Design the fixed axle for a track roller on a small tracked carrier. Each machine has six, so we need 180 a year.

Measure from the roller's middle. The track frame's inner walls are 71 mm to each side, 4 mm thick, with 13.5 mm holes on the axle line. The roller turns on two 6204 bearings (20 × 47 × 14 mm), whose inner faces are 29 mm from the middle. A loose spacer, bore 20.2 mm and 28 mm long, fills the room between each bearing and the wall.

Over a kerb, one roller can carry 2,800 N; allow twice that for shock. The axle must locate the bearings sideways and hold the frame's walls at their spacing. It sits in mud and wash water behind seals. A roller must come out downwards, without spreading the frame.

The roller must drop out between fixed walls, so the axle is 141.4 mm long, which leaves 0.3 mm at each wall. Each end is tapped M12, 22 mm deep, and a bolt through the wall holds it. At the full 142 mm it would have no clearance, so a folded and welded frame that comes out slightly narrow would have to be spread. Spacers of 28 mm would still fill the whole gap, so I've asked their designer to make each 27.7 mm long. The bolts then draw the walls in by 0.3 mm a side.

I turn it from bright C45 bar. The middle is 25 mm in diameter and 58 mm long, so its shoulders set the bearings 29 mm from the middle. The ends are 19.98 mm, which lets bearings and spacers slide on. Axle and spacers finish flush, so the bolted walls keep their spacing and hold each inner ring at its shoulder.

Each bearing passes on 1,400 N, 35 mm inside the wall. That bends the axle with 49 N m, or 62 MPa in the 20 mm section; shock doubles it to about 125 MPa before the notch at the shoulder. C45 has room for that without hardening. Small chamfers lead the bearings on.

The model, in build123d:

```python
"""Roller axle."""

from build123d import *

HIGH = (Align.CENTER, Align.CENTER, Align.MAX)
SLIP = 0.02  # comes off a shaft where a hub slides on
PITCH = {4: 0.7, 6: 1, 8: 1.25, 10: 1.5, 12: 1.75, 16: 2}  # ISO metric coarse
ROLLER_SEAT = 29
IDLER_SEAT = 3
FRAME_W = 150
FRAME_T = 4
FRAME_ROOM = 0.3  # between each end of a roller's axle and the wall, for a frame that comes out narrow
SLIDER = 40


def both_ends(places, z):
    return [place * flip * Pos(0, 0, z) for place in places for flip in (Rot(), Rot(180, 0, 0))]


def eased(corners, edge=0.5):
    """A half section, as (diameter, z) corners, with a lead-in chamfer on each outside edge that has room for one."""
    points = [Vector(d / 2, z) for d, z in corners]
    ring = list(zip(points[-1:] + points[:-1], points, points[1:] + points[:1]))
    sense = sum(p.cross(q).Z for _, p, q in ring)
    out = []
    for before, p, after in ring:
        u, v = before - p, after - p
        square = abs(u.dot(v)) < 1e-6 and v.cross(u).Z * sense > 0 and p.X > 0 and min(u.length, v.length) > 2.5 * edge
        out += [p + u.normalized() * edge, p + v.normalized() * edge] if square else [p]
    return [(2 * p.X, p.Y) for p in out]


def stepped(start, *steps, bore=0):
    """The corners of a shaft or bush that begins at z = start, from its steps (diameter, z where it ends)."""
    corners = [(bore, start)]
    for d, end in steps:
        corners += [(d, corners[-1][1]), (d, end)]
    return corners + [(bore, corners[-1][1])]


def turned(section, mode=Mode.ADD):
    with BuildSketch(Plane.XZ) as half:
        Polygon(*[(d / 2, z) for d, z in section], align=None)
    revolve(half.sketch, Axis.Z, mode=mode)


def tapped(d, depth, place, pitches=3):
    """A blind tapped hole below place: the thread, and the tapping drill some pitches deeper."""
    with Locations(place):
        Cylinder(d / 2, depth, align=HIGH, mode=Mode.SUBTRACT)
        Cylinder(round(d - PITCH[d] + 0.01, 1) / 2, depth + pitches * PITCH[d], align=HIGH, mode=Mode.SUBTRACT)


ROLLER_SPAN, IDLER_SPAN = FRAME_W / 2 - FRAME_T - FRAME_ROOM, SLIDER / 2
ROLLER_AXLE, IDLER_AXLE = (eased(stepped(-span, (20 - SLIP, -seat), (25, seat), (20 - SLIP, span))) for span, seat in ((ROLLER_SPAN, ROLLER_SEAT), (IDLER_SPAN, IDLER_SEAT)))
ROLLER_THREAD = 22

with BuildPart() as axle:
    turned(ROLLER_AXLE)
    for end in both_ends([Pos()], ROLLER_SPAN):
        tapped(12, ROLLER_THREAD, end)

result = axle.part
```
